The upper end of a shock absorber needs an eye that joins the damper rod to a bolt on the frame. Put zero at the bolt's centre, with the rod's axis square to the bolt.

- Bush: rubber, 26.2 mm outside when free and 17 mm long, to be squeezed into a 25 mm bore.
- Bracket: cheeks 20 mm apart, which the eye must never touch as it swings 15° either way.
- Rod: M10 × 1.25, reaching from 32 mm to 20.5 mm from zero, locked there for life.
- Spring seat: a flat floor 26 mm across at 32 mm, which bears on the eye.

A landing pushes with 2,500 N along the rod; the rod can pull with about 450 N. Expect mud, stones and washing. We build 100,000 units a year, with one of these in each.

I make eye and neck in one drop forging of C45, so no weld lies between bolt and rod. The dies part on the middle plane, and the shape falls away from it: the barrel shrinks from 32 mm to 28.5 mm at its faces, and the neck is an oval, 20 mm across and 16 mm along the bolt. A 3 mm blend joins them.

The side faces are milled to 18 mm, leaving 1 mm to each cheek. The 25 mm bore has 0.5 mm chamfers to let the bush in.

The neck ends 32 mm from the bolt's centre and leaves at least 3 mm of metal beside the M10 thread. The hole is blind: tapped 13.5 mm deep for the rod's 11.5 mm, and drilled 15.5 mm. The drill's point stops 2.4 mm short of the bore, so the bush keeps an unbroken seat. Chrome plating protects the outside.

The part in CadQuery (millimetres):

```python
"""Upper eye."""

import math
import cadquery as cq

EYE_CENTRES = 260
EYE_BORE = 25
EYE_W = 18
BARREL_D, BARREL_FACE_D = 32, 28.5
NECK_W, NECK_H, NECK_BLEND = 20, 16, 3
LEAD_IN = 0.5
COLLAR_X = 58
COLLAR_H = 26
SPRING_D = 49
SHORT_SPRING = dict(wire=6, outer=SPRING_D, active=2.5, fitted=48.5, free=51.2)  # 66 N/mm
LONG_SPRING = dict(wire=6, outer=SPRING_D, active=4.75, fitted=91, free=96.2)  # 35 N/mm
SPACER_T = 7
UPPER_SEAT = dict(t=2.5, dish=6, floor=33.5, radius=1.25, hole=10.2)
LOWER_SEAT = dict(t=1, dish=4.5, floor=34.2, radius=1, hole=30.6)
ROD_D = 10
EYE_DRILL_D, EYE_DRILL_L, EYE_DRILL_POINT, EYE_TAP_L = 8.75, 15.5, 140, 13.5  # blind, 2.4 short of the bush
SHORT_X = COLLAR_X + COLLAR_H + LOWER_SEAT["t"]
SPACER_X = SHORT_X + SHORT_SPRING["fitted"]
LONG_X = SPACER_X + SPACER_T
SEAT_X = LONG_X + LONG_SPRING["fitted"]
SEAT_FLOOR_X = SEAT_X - UPPER_SEAT["dish"]
NECK_X = SEAT_FLOOR_X + UPPER_SEAT["t"]
NECK_L = EYE_CENTRES - NECK_X


def rims(part, d):
    """The circular edges of diameter d."""
    return part.edges("%CIRCLE").filter(lambda e: abs(2 * e.radius() - d) < 1e-3)


def eye_forging(stock):
    """The barrel and its oval neck, which points to -x, with stock on the three faces that are milled."""
    bulge = (BARREL_D - BARREL_FACE_D) / 2
    crown_r = (EYE_W ** 2 / 4 + bulge ** 2) / (2 * bulge)
    half_h = 0.75 * EYE_W
    end_r = BARREL_D / 2 - crown_r + math.sqrt(crown_r ** 2 - half_h ** 2)
    barrel = (
        cq.Workplane("XZ")
        .moveTo(0, -half_h)
        .lineTo(end_r, -half_h)
        .threePointArc((BARREL_D / 2, 0), (end_r, half_h))
        .lineTo(0, half_h)
        .close()
        .revolve(360, (0, 0, 0), (0, 1, 0))
    )
    neck = cq.Workplane("YZ").ellipse(NECK_W / 2, NECK_H / 2).extrude(-NECK_L - stock)
    return (
        barrel.union(neck)
        .edges("%BSPLINE")
        .fillet(NECK_BLEND)
        .intersect(cq.Workplane("XY").box(4 * NECK_L, 2 * BARREL_D, EYE_W + 2 * stock))
    )


forging = eye_forging(stock=0)
eye = forging.faces(">Z").workplane(origin=(0, 0, 0)).hole(EYE_BORE)
eye = rims(eye, EYE_BORE).chamfer(LEAD_IN)

# blind hole, M10 x 1.25
r, tip = EYE_DRILL_D / 2, EYE_DRILL_D / 2 / math.tan(math.radians(EYE_DRILL_POINT / 2))
tapped_hole = (
    cq.Workplane("XY", origin=(-NECK_L, 0, 0))
    .polyline([(0, 0), (EYE_DRILL_L + tip, 0), (EYE_DRILL_L, r), (EYE_TAP_L, r), (EYE_TAP_L, ROD_D / 2), (0, ROD_D / 2)])
    .close()
    .revolve(360, (0, 0, 0), (1, 0, 0))
)

result = eye.cut(tapped_hole)
```
